We need a crank that takes a reducer's torque to the rod that moves a robot's forearm. The datum is the reducer's output face; distances run inward along its axis.

- Reducer: 120 mm pilot, twelve M16 bolts on a 220 mm circle, a 12 mm dowel on the same circle. The frame stands 10 mm outside the datum.
- Support: two bearings, 130 × 180 × 24 mm, 20 mm apart, the first starting at 62 mm. They sit in the lower arm's foot, which has a 120 mm radius and also starts there.
- Rod: a 50 mm pin, 500 mm from the axis, centred at 158 mm. The eye has a 60 mm radius and needs 60 mm between side faces. The pin's head is 78 mm across and 5 mm thick, and an M6 screw through it, 32 mm from the pin's centre, locks the pin.
- Motor: the fork sweeps past one whose side is 223 mm inward.
- Zero: a 6 mm gauge pin through the frame enters the crank 226 mm from the axis, 10 degrees off the line to the rod's pin, on the side away from the rod.

The rod swings 70 degrees either side of square. Peak torque is 11,000 N m, which puts up to 64 kN on the rod. Its bearing accepts 30 arcmin of tilt. 250 a year.

The rod runs 158 mm inward of the driven face, so its pull twists the crank as well as bending it. A flat arm with a fork at its end would let the pin lean. I run a deep rib from the hub's plate to the fork, in the rod's own plane, and cut its flanks away where the lower arm and the rod swing.

That shape wants a cored sand casting, in ductile iron. The hub is 292 mm across and its plate 50 mm thick, enough for blind M16 threads 28 mm deep. The journal is 67 mm long, 1 mm short of both bearings and the gap between them. The fork leaves 64 mm, with bosses faced to 60 for the rod's side faces, and the pin's seat is bored through both ears in line. At peak torque and 70 degrees I estimate 145 MPa and 17 arcmin of tilt at the pin, still to be tested.

CAD program (FreeCAD, mm):

```python
"""Crank. The origin is on its axis, in the rod's middle plane; the reducer's output face, the brief's datum, is at y = -158, and inward is +y. The rod's pin is at x = -500, and the rod leaves it toward +z."""

import math
import FreeCAD as App
import Part
from FreeCAD import Vector

X, Y, Z = Vector(1, 0, 0), Vector(0, 1, 0), Vector(0, 0, 1)
SIDES = (-1, 1)
LEVER_LENGTH = 500
LINKAGE_LIMIT = 70
STOCK = 3  # on the machined faces of castings
LEAD_IN = 0.8  # chamfer at the mouth of a seat
SNUG, TIGHT = 0.01, 0.02  # interference
DOWELS = {12: 30}  # diameter: length
GAUGE_PIN, GAUGE_DEPTH = 6, 8  # each axis has a pair of reamed holes, whose gauge pins stand in line at its zero
DRILL_POINT = 118
PITCH = {6: 1, 16: 2}


def polar(radius, angle):
    return radius * math.cos(math.radians(angle)), radius * math.sin(math.radians(angle))


def chained(corners):
    """A face from corners, each a point or the start, middle and end of an arc, joined by straight lines."""
    edges = []
    for corner, following in zip(corners, corners[1:] + corners[:1]):
        if len(corner) == 3:
            edges.append(Part.Arc(*corner).toShape())
        if (corner[-1] - following[0]).Length > 1e-6:
            edges.append(Part.LineSegment(corner[-1], following[0]).toShape())
    return Part.Face(Part.Wire(edges))


def rounded(points):
    """A polygon through (u, v) or (u, v, corner radius)."""
    corners = []
    for k, point in enumerate(points):
        here, radius = Vector(*point[:2]), point[2] if len(point) > 2 else 0
        if not radius:
            corners.append((here,))
            continue
        back, ahead = [(Vector(*points[(k + step) % len(points)][:2]) - here).normalize() for step in (-1, 1)]
        half = back.getAngle(ahead) / 2
        leg, middle = radius / math.tan(half), (back + ahead).normalize() * (radius / math.sin(half) - radius)
        corners.append((here + back * leg, here + middle, here + ahead * leg))
    return chained(corners)


def belted(circles):
    """The outline that runs anticlockwise round circles (u, v, radius); a negative radius is a hollow."""
    headings = []
    for (u0, v0, r0), (u1, v1, r1) in zip(circles, circles[1:] + circles[:1]):
        headings.append(math.degrees(math.atan2(v1 - v0, u1 - u0) - math.asin((r1 - r0) / math.hypot(u1 - u0, v1 - v0))))
    corners = []
    for (u, v, radius), arriving, leaving in zip(circles, headings[-1:] + headings[:-1], headings):
        turn = (leaving - arriving) % 360 - (360 if radius < 0 else 0)
        corners.append(tuple(Vector(u, v) + Vector(*polar(radius, arriving - 90 + turn * part)) for part in (0, 0.5, 1)))
    return chained(corners)


def prism(face, y0, y1):
    """Stands a face up, so that its (u, v) are (x, z), and extrudes it from y0 to y1."""
    return face.rotated(Vector(0, 0, 0), X, 90).translated(Y * y0).extrude(Y * (y1 - y0))


def spun(points, at):
    """A body of revolution about y, through (radius, depth); depth is inward from the point at."""
    outline = Part.makePolygon([at + Vector(radius, depth, 0) for radius, depth in points + points[:1]])
    return Part.Face(outline).revolve(at, Y, 360)


def peg(at, way, diameter, length):
    return Part.makeCylinder(diameter / 2, length, at, way)


def seat(spot, d, depth, above=STOCK + 1):
    """A round recess with a lead-in at its mouth."""
    r = d / 2
    return spun([(0, depth), (r, depth), (r, LEAD_IN), (r + LEAD_IN, 0), (r + LEAD_IN, -above), (0, -above)], spot)


def drilled(spot, d, depth, size=0, length=0):
    """Drilled d x depth, then tapped or reamed to size x length."""
    r = d / 2
    mouth = [(r, length), (size / 2, length), (size / 2, -0.5)] if size else [(r, -0.5)]
    return spun([(0, depth + r / math.tan(math.radians(DRILL_POINT / 2))), (r, depth), *mouth, (0, -0.5)], spot)


def tapped(spot, size, length):
    pitch = PITCH[size]
    return drilled(spot, round(size - pitch + 0.01, 1), length + 2 * pitch, size, length)


def reamed(spot, size, length, chips=0.5):
    return drilled(spot, round(size - 0.3, 1), length + chips, size, length)


ZERO_R = 226  # a gauge pin through the frame enters the crank so far from its axis
ZERO_X, ZERO_Z = polar(ZERO_R, 190)  # 10 degrees below the line from the axis to the rod's pin
OUTPUT_Y = 158
OUTPUT_PILOT = 120
OUTPUT_CIRCLE = 220
OUTPUT_BOLTS = 12
FOOT_Y = -96
CRANK_BORE, CRANK_WIDTH, CRANK_SHOULDER = 130, 24, 142  # bearing 61926-2RS
CRANK_SPACER = 20

ROD_DEPTH = 85
ROD_EYE = 60
ROD_GAP = 32
THRUST_FACE, THRUST_D = 30, 76  # bosses in the forks, faced square to the pin's seat
ROD_BORE = 50  # bearing BS2-2210-2RS
CRANK_R = 146
CRANK_IN = -108
CRANK_EYE = 58
CRANK_FORK = 60
PIN_HEAD = 78
PIN_RECESS = 12
PIN_SCREW_R = 32
JOURNAL_END = FOOT_Y + 2 * CRANK_WIDTH + CRANK_SPACER


def rod_sweep():
    """Outline of the rod's room in the fork, over the whole play of the linkage."""
    u, v = polar(330, 85 - LINKAGE_LIMIT)
    waist = ROD_DEPTH / 2 + 6
    return belted([(-LEVER_LENGTH, 0, waist), (u - LEVER_LENGTH, v, waist), (-LEVER_LENGTH - u, v, waist)])


def thrust_bosses():
    """Their sloping flanks lead the rod's rings in."""
    low, high = THRUST_FACE - STOCK, ROD_GAP + 0.5
    return [Part.makeCone(33, 41, high - low, Vector(-LEVER_LENGTH, s * low, 0), Y * s) for s in SIDES]


def fork_cuts(half):
    """Seat of a rod pin: bored in line through both ears, with a recess for its head and a face for each thrust ring."""
    at = Vector(-LEVER_LENGTH, -half, 0)
    x, z = polar(PIN_SCREW_R, 45)
    return [peg(at - Y * (STOCK + 1), Y, PIN_HEAD + 2, PIN_RECESS + STOCK + 1),
            seat(at + Y * PIN_RECESS, ROD_BORE, 2 * half - PIN_RECESS + 1),
            *[peg(Vector(-LEVER_LENGTH, s * THRUST_FACE, 0), Y * -s, THRUST_D, STOCK + 1) for s in SIDES],
            tapped(at + Vector(x, PIN_RECESS, z), 6, 21)]


def cast_crank():
    """A deep rib runs from the hub's plate to the fork, in the rod's plane. 11000 N m at the linkage's limit give 145 MPa at most, and tilt the pin by 17 arcmin."""
    outline = belted([(0, 0, CRANK_R), (-340, 424, -370), (-LEVER_LENGTH, 0, CRANK_EYE), (-280, -50, 80)])
    profile = rounded([(170, 2 - OUTPUT_Y), (170, CRANK_IN), (-100, CRANK_IN, 40), (-400, CRANK_FORK, 60), (-580, CRANK_FORK), (-580, ROD_GAP), (-425, ROD_GAP, 8), (-425, -ROD_GAP, 8),
                       (-580, -ROD_GAP), (-580, -CRANK_FORK), (-435, -CRANK_FORK, 25), (-275, 2 - OUTPUT_Y, 120)])
    casting = prism(outline, -OUTPUT_Y - 10, OUTPUT_Y + 10).common(profile.translated(Z * -200).extrude(Z * 400))
    sweep = rod_sweep()
    ear_end = Part.makeBox(62, CRANK_FORK, 2 * CRANK_R, Vector(-362, 0, -CRANK_R))
    rooms = [
        prism(rounded([(0, -CRANK_R), (-130, -78), (-440, 84), (0, 200)]), CRANK_IN, CRANK_IN + 200),  # room for the lower arm
        prism(rounded([(-300, 80), (-338, 29, 20), (-440, 84)]), -200, 200),
        prism(rounded([(-150, -160), (-165, -112, 10), (-335, -20, 20), (-335, -160)]), CRANK_IN, CRANK_IN + 200),
        peg(Vector(-LEVER_LENGTH, -ROD_GAP, 0), Y, 2 * (ROD_EYE + 5), 2 * ROD_GAP),
        prism(sweep, -ROD_GAP, ROD_GAP),
        prism(sweep, 0, CRANK_FORK).common(ear_end),  # blunts the left ear
    ]
    for room in rooms:
        casting = casting.cut(room)
    casting = casting.multiFuse([
        *thrust_bosses(),
        peg(Y * (-OUTPUT_Y - STOCK), Y, 2 * CRANK_R - 6, 10),
        peg(Y * (CRANK_IN - 1), Y, CRANK_SHOULDER, FOOT_Y - CRANK_IN + 1 + STOCK),
        peg(Y * CRANK_IN, Y, CRANK_BORE + 2 * STOCK, JOURNAL_END - CRANK_IN - 1),
    ]).removeSplitter()
    casting = casting.cut(peg(Y * -170, Y, 90, 170))
    return casting.cut(peg(Vector(-LEVER_LENGTH, -70, 0), Y, ROD_BORE - 2 * STOCK, 140))


journal_room = peg(Y * FOOT_Y, Y, CRANK_SHOULDER + 4, JOURNAL_END - FOOT_Y).cut(
    peg(Y * (FOOT_Y - 1), Y, CRANK_BORE + SNUG, JOURNAL_END - FOOT_Y + 2))
bolts = [polar(OUTPUT_CIRCLE / 2, 15 + 360 * k / OUTPUT_BOLTS) for k in range(OUTPUT_BOLTS)]

CRANK_CUTS = [
    peg(Y * -OUTPUT_Y, Y * -1, 2 * CRANK_R, STOCK + 1),  # reducer face
    seat(Y * -OUTPUT_Y, OUTPUT_PILOT, 7),  # reducer pilot
    journal_room,
    *fork_cuts(CRANK_FORK),
    *[tapped(Vector(x, -OUTPUT_Y, z), 16, 28) for x, z in bolts],  # reducer threads
    reamed(Vector(OUTPUT_CIRCLE / 2, -OUTPUT_Y, 0), 12 - TIGHT, DOWELS[12] / 2 + 1),  # clocking dowel
    reamed(Vector(ZERO_X, 2 - OUTPUT_Y, ZERO_Z), GAUGE_PIN, GAUGE_DEPTH),  # zero of axis 3
    *[drilled(Vector(x, 2 - OUTPUT_Y, z), 9, OUTPUT_Y + CRANK_IN) for x, z in ((-160, 40), (-225, 28), (-235, -100))],  # clamping holes
]

part = cast_crank()
for cut in CRANK_CUTS:
    part = part.cut(cut)

result = part.removeSplitter()
Part.show(result)
```
